- Two claws side by side in one piece, for the left foot and the left hand of a toy dinosaur.
- They hang on a third claw. Datum: that claw's flat inner face, at the centre of a blind hole 3 mm wide and 3 mm deep.
- Behind: the end of the limb, 6 mm from the hole's centre.
- Below, on the foot: a rail, 4.5 mm under the hole's centre.
- Free ahead and above.
- It should match the third claw, which is 4.8 mm thick, has a ridge at mid-thickness and ends 9.9 mm ahead of the hole.
- It carries only its own weight, but must stay on when a child handles the toy.
- Needed: 120,000 a year.

Two claws of the neighbour's thickness make a block 9.6 mm wide, with two ridges and a groove between them. A mould that opened sideways would lock in that groove. The piece is therefore drawn up and down, along the groove, and parted through its peg.

The block would be thick for a moulding, so it is cored out from below to a depth of about 5.2 mm. That leaves side walls of about 1.6 mm and keeps the hollow out of sight on the foot. The groove sets the core's size: about 1.1 mm is left between its bottom and the upper front edge of the core. With a core 0.5 mm deeper and reaching 1 mm further forward, only 0.3 mm would be left there, which is too thin to fill reliably or to stand handling.

One hexagonal peg holds it, 3.12 mm over the corners and 2.8 mm long, so it bites in the 3 mm hole without touching bottom. The heel ends about 1 mm ahead of the limb, and the underside stays 0.3 mm above the rail. ABS suits a press fit that is pulled apart and used again.

The model, in CadQuery:

```python
"""Left twin toe. The brief's datum lies at (-9.5, 1, 4.8); ahead is -x, up is +y, and the third claw is on the +z side."""

import cadquery as cq

DRAFT = 1.5
SMALL_BITE = 0.12  # how much wider than its hole a hexagon is over its corners, for pegs up to 3 mm
TOE_T, TOE_PEG, TOE_PEG_D = 4.8, (-9.5, 1), 3
TOE_RIDGE = [(-16, 5.5), (-19.4, 1), (-19.2, -3.2), (-14.5, -3.2), (-12, -1.5), (-9, -3.2)]
TOE_SIDE = [(-13.8, 3), (-15.8, 0.6), (-15.8, -3), (-14.6, -3), (-12, -1.3), (-8.9, -3)]


def toe_sections(heel_ridge, heel_side, levels):
    """Sections at the given heights, in turn the side and the ridge of a toe."""
    return [
        cq.Wire.makePolygon(
            [cq.Vector(x, y, z) for x, y in (TOE_RIDGE + heel_ridge if k % 2 else TOE_SIDE + heel_side)],
            close=True,
        )
        for k, z in enumerate(levels)
    ]


level = cq.Plane(origin=(0, TOE_PEG[1], 0), xDir=(1, 0, 0), normal=(0, 1, 0))

sections = toe_sections(
    [(-4, -3.2), (-4, 7)], [(-4, -3), (-4, 4.6)], [(k - 2) * (TOE_T / 2 + 0.05) for k in range(5)]
)
toes = cq.Workplane(obj=cq.Solid.makeLoft(sections, True))

# A bar that is drafted both ways from its middle
bar = (
    cq.Workplane(level)
    .center((-22 - 4.6) / 2, 0)
    .rect(22 - 4.6, 2 * TOE_T)
    .extrude(14 / 2, taper=DRAFT)
)
bar = bar.union(bar.mirror("XZ", (0, TOE_PEG[1], 0)))

# The core's upper front edge stays 1.1 from the bottom of the groove
core = (
    cq.Workplane(level)
    .workplane(offset=-4.5)
    .center((-13 - 6.2) / 2, 0)
    .rect(13 - 6.2, 2 * 3.2)
    .extrude(5.5, taper=DRAFT)
)

# A hexagonal peg, whose corners bite into a round hole; two of them lie along y
peg_d = TOE_PEG_D + SMALL_BITE
peg = (
    cq.Workplane(cq.Plane(origin=(*TOE_PEG, TOE_T - 0.6), xDir=(0, 1, 0), normal=(0, 0, 1)))
    .polygon(6, peg_d)
    .workplane(offset=0.6 + 2.2)
    .polygon(6, peg_d)
    .workplane(offset=0.6)
    .polygon(6, 0.87 * peg_d)
    .loft(ruled=True)
)

result = toes.intersect(bar).cut(core).union(peg)
```
